This pin is the axis of a drone's folding arm and also holds its hinge together as a unit before the arm goes into the body. Measured down from the underside of its upper end stop, it passes a 0.5 mm shim (7 mm outside, 3.2 bore), the arm's root with a 3.05 mm bore, a spring and two cams. The lowest cam ends at 12.1, and a DIN 6799 clip of size 2.3, 0.6 mm thick, bears on it there.

The spring pulls with 31 N when the arm is open and 46 N at mid-fold. At full throttle the arm tries to tip with 100 N mm, and only the spring's pull on the end stop keeps it square. The body has a 7.05 mm socket, 1.25 deep, above, and a 3.05 mm hole below, from 12.8 to the body's outside at 13.9 or lower. We need 80,000 a year, for outdoor use.

The tipping load sets the head. An arm held by 31 N tips over the head's rim, so the radius must exceed 100 / 31 = 3.2 mm. A 7 mm head gives 31 × 3.5 = 108 N mm and fits the socket. It is 1.2 mm thick.

A 3 mm shank is ample. If it took the whole 100 N mm in bending, the stress would be 100 / 2.65 = 38 MPa. At the groove, its smallest section, 46 N over 4.2 mm² gives 11 MPa. Plain cold-heading steel will do, zinc plated against rust.

At 80,000 a year the head is formed from wire in two blows, which wastes far less steel than turning from 7 mm bar. Only the clip's groove is turned: 2.3 mm across, 0.65 wide, starting 12.05 below the head. The shank ends at 13.8, so its tip enters the lower hole by 1 mm, with a 0.3 mm chamfer to find it.

The part in FreeCAD (millimetres):

```python
"""Hinge pin, head up. The underside of the head, from which the brief measures down, lies at z = 10.7."""

import FreeCAD as App
import Part
from FreeCAD import Vector

ROOT_TOP = 10.2
PIN_D = 3
PIN_Z = -3.1
PIN_HEAD_D = 7
PIN_HEAD_H = 1.2
SHIM_T = 0.5
PIN_HEAD_Z = ROOT_TOP + SHIM_T
PIN_GROOVE_D = 2.3
PIN_CLIP_T = 0.6
CAM_Z = -1.4
PIN_CLIP_Z = CAM_Z - PIN_CLIP_T


def revolved(*points):
    outline = [Vector(x, 0, z) for x, z in points]
    face = Part.Face(Part.makePolygon(outline + outline[:1]))
    return face.revolve(Vector(0, 0, 0), Vector(0, 0, 1), 360)


PIN_GROOVE_ZS, PIN_CHAMFER = (PIN_CLIP_Z, CAM_Z + 0.05), 0.3

r, head, g, c, top = PIN_D / 2, PIN_HEAD_D / 2, PIN_GROOVE_D / 2, PIN_CHAMFER, PIN_HEAD_Z + PIN_HEAD_H

result = revolved((0, PIN_Z), (r - c, PIN_Z), (r, PIN_Z + c), (r, PIN_GROOVE_ZS[0]), (g, PIN_GROOVE_ZS[0]), (g, PIN_GROOVE_ZS[1]), (r, PIN_GROOVE_ZS[1]),
                  (r, PIN_HEAD_Z), (head, PIN_HEAD_Z), (head, top - c), (head - c, top), (0, top))
Part.show(result)
```
